Between the housing and rear cover of an air-driven gripper, one seal has to keep the cylinder tight and two air drillings apart.

- Seat in the housing: 1 mm deep, 39.8 mm across, closed by the flat cover. The cover's spigot, 35.9 mm across, is the inner wall. At 158 degrees a 3 mm wide gate through the spigot leads on into the cylinder.
- Two 2 mm drillings lie 21 mm from the axis, at 158 and 202 degrees. Round each the seat widens to a 6.4 mm circle.
- The drilling at 158 degrees must stay open to the cylinder. The one at 202 degrees must be shut off from it.
- Filtered air at up to 8 bar, traces of oil and grease.
- The joint is opened for seal changes.
- Quantity: 1,500 a year.

The two drillings need opposite treatment, and that sets the outline. The ring loops out round the drilling at 158 degrees, where a 3 mm wide gap leaves it open to the cylinder. At 202 degrees it closes round a 3 mm hole.

NBR stands oil and grease. The ring is compression-moulded, with the mould parted at mid height so that no flash lies on the sealing faces.

It is 1.3 mm thick in a 1 mm seat, a squeeze of 0.3 / 1.3 = 23 percent. With ±0.08 mm on the thickness alone, that stays between 18 and 28 percent. Rubber needs somewhere to go when squeezed, so the outline stays 0.3 mm inside the seat, and the 36.6 mm bore leaves 0.35 mm round the spigot. Edges are rounded to 0.4 mm, and the two corners at the mouth of the gap have 1 mm radii.

On the outside, where the ears run into the ring, such radii are too large. The seat has sharp corners where its 6.4 mm circles meet the 39.8 mm one, and with 1 mm radii the rubber would overlap each of the four by 0.07 mm, even before it is squeezed. The four outer radii are therefore 0.3 mm and centred on the seat's corners, which leaves 0.3 mm of room there too.

The part in OpenSCAD (millimetres):

```openscad
// Gasket.

$fn = 192;

BORE_D = 35;
SEAL_LEAD = 0.5;
PILOT_D = BORE_D + 2 * SEAL_LEAD;
AIR_R = 21;
AIR_A = 158;
AIR_B = 202;
GASKET_T = 1.3;
GASKET_SEAT_D = 39.8;
EAR_D = 6.4;
EAR_BLEND = 1;
GASKET_ROOM = 0.3;
GASKET_R = GASKET_SEAT_D / 2 - GASKET_ROOM;
GASKET_EAR_R = EAR_D / 2 - GASKET_ROOM;
GASKET_BORE = PILOT_D + 2 * GASKET_ROOM;
GASKET_HOLE = 3;
GASKET_EDGE = 0.4;       // it fills 80 percent of its seat

eps = 0.01;
edge_step = 7.5;         // degrees per facet round the edges

function polar(r, angle) = r * [cos(angle), sin(angle)];

// The angle between sides a and b of a triangle, opposite side c
function corner(a, b, c) = acos((a * a + b * b - c * c) / (2 * a * b));

// Radii equal to the room are centred on the seat's sharp corners, and clear them by as much
root_r = GASKET_R + GASKET_ROOM;
root_a = corner(AIR_R, root_r, GASKET_EAR_R + GASKET_ROOM);
ear_a = corner(AIR_R, GASKET_EAR_R + GASKET_ROOM, root_r);

blend_r = GASKET_BORE / 2 + EAR_BLEND;
blend_a = asin((GASKET_HOLE / 2 + EAR_BLEND) / blend_r);

// Loops run counterclockwise, as arcs of [centre, radius, from, to]; straight lines join arcs that don't meet
function ear(a) = [
    [polar(root_r, a - root_a), GASKET_ROOM, a + 180 - root_a, a + ear_a],
    [polar(AIR_R, a), GASKET_EAR_R, a - 180 + ear_a, a + 180 - ear_a],
    [polar(root_r, a + root_a), GASKET_ROOM, a - ear_a, a - 180 + root_a]
];

outline = [
    each ear(AIR_A),
    [[0, 0], GASKET_R, AIR_A + root_a, AIR_B - root_a],
    each ear(AIR_B),
    [[0, 0], GASKET_R, AIR_B + root_a, AIR_A + 360 - root_a]
];

bore = [
    [polar(blend_r, AIR_A - blend_a), EAR_BLEND, AIR_A + 180 - blend_a, AIR_A + 90],
    [polar(AIR_R, AIR_A), GASKET_HOLE / 2, AIR_A - 90, AIR_A + 90],
    [polar(blend_r, AIR_A + blend_a), EAR_BLEND, AIR_A - 90, AIR_A - 180 + blend_a],
    [[0, 0], GASKET_BORE / 2, AIR_A + blend_a, AIR_A + 360 - blend_a]
];

hole = [[polar(AIR_R, AIR_B), GASKET_HOLE / 2, 0, 360]];

// Points of a loop, each with its outward normal
function trace(arcs) = [
    for (a = arcs)
        let (sweep = a[3] - a[2], n = ceil(abs(sweep) * $fn / 360))
        for (i = [0 : n])
            let (u = polar(1, a[2] + sweep * i / n))
            [a[0] + a[1] * u, sign(sweep) * u]
];

function distinct(pts) = [
    for (i = [0 : len(pts) - 1])
        if (norm(pts[i][0] - pts[(i + 1) % len(pts)][0]) > 0.001) pts[i]
];

// Rounded edges from bottom to top, as [height, distance from the wall]
edges = [
    for (a = [-90 : edge_step : 0])
        [GASKET_EDGE + GASKET_EDGE * sin(a), GASKET_EDGE * (1 - cos(a))],
    for (a = [0 : edge_step : 90])
        [GASKET_T - GASKET_EDGE + GASKET_EDGE * sin(a), GASKET_EDGE * (1 - cos(a))]
];

// A loop carried up through levels of [height, outward offset]
module loft(arcs, levels) {
    pts = distinct(trace(arcs));
    n = len(pts);
    m = len(levels);
    polyhedron(
        points = [
            for (l = levels, p = pts)
                let (q = p[0] + l[1] * p[1])
                [q[0], q[1], l[0]]
        ],
        faces = [
            [for (i = [0 : n - 1]) i],
            for (k = [0 : m - 2], i = [0 : n - 1])
                let (j = (i + 1) % n)
                [k * n + i, (k + 1) * n + i, (k + 1) * n + j, k * n + j],
            [for (i = [n - 1 : -1 : 0]) (m - 1) * n + i]
        ],
        convexity = 6
    );
}

module body(arcs) {
    loft(arcs, [for (e = edges) [e[0], -e[1]]]);
}

module opening(arcs) {
    loft(arcs, [
        [-eps, GASKET_EDGE],
        each edges,
        [GASKET_T + eps, GASKET_EDGE]
    ]);
}

// A moulded ring round the cover's spigot, at its free thickness: it loops out round drilling A, and closes round drilling B
difference() {
    body(outline);
    opening(bore);
    opening(hole);
}
```
